An arm's turntable must make a full turn and then stop. Please design the lever that a dog under the turntable throws from one pad to the other.

Measure from the lever's pivot, a horizontal 20 mm pin that points at the swing axis, 255 mm from it.

- The dog is 26 mm wide with upright flanks; its underside passes 80 mm above the pin.
- The deck over it clears 137 mm at its lowest.
- The slot for the lever is 27 mm wide.
- A polyurethane pad stands on each side, from 24 to 64 mm up. Its face leans 28° from upright, in a plane 23 mm from the pin's axis.
- With the pad squeezed, the lever lies on iron at 40°, up to 24 mm above the pin.

The drive can push with 7,800 N m about the swing axis. Oil mist and dust get in. 300 a year.

The drive's push comes to 7,800 / 0.255 = 30.6 kN at the tip. With the lever on the iron at 40°, 23.4 kN of that act across it, 59 mm past the support. A section of 46 by 25 mm then sees 23,400 × 59 / 8,817 = 157 MPa in bending, even without the pad's help. S355 leaves a factor of two; S235 would not.

The width of 46 mm follows from the pads, which lie 23 mm from the pin's axis, so the flank lands flat. The thickness of 25 mm leaves 1 mm on each side in the slot.

Both ends are round. The tip's centre is 110 mm from the pin: leaning 28°, it stands 97 mm up, so the dog's upright flank meets the round tip. Upright, the tip reaches 133 mm and passes under the deck.

The outline is laser-cut from plate. The eye is drilled to 20.2 mm, so the lever falls over freely, and tumbling breaks the edges.

The part in CadQuery (millimetres):

```python
"""Stop lever, lying flat: the pin's axis is z, one face lies on z = 0, and the tip points to +y."""

import cadquery as cq

LEVER_L, LEVER_W, LEVER_T = 110, 46, 25
LEVER_PIN = (20, 70)

lever = (
    cq.Workplane("XY")
    .center(0, LEVER_L / 2)
    .slot2D(LEVER_L + LEVER_W, LEVER_W, 90)
    .extrude(LEVER_T)
    .faces(">Z")
    .workplane(origin=(0, 0, 0))
    .hole(LEVER_PIN[0] + 0.2)
)

result = lever
```
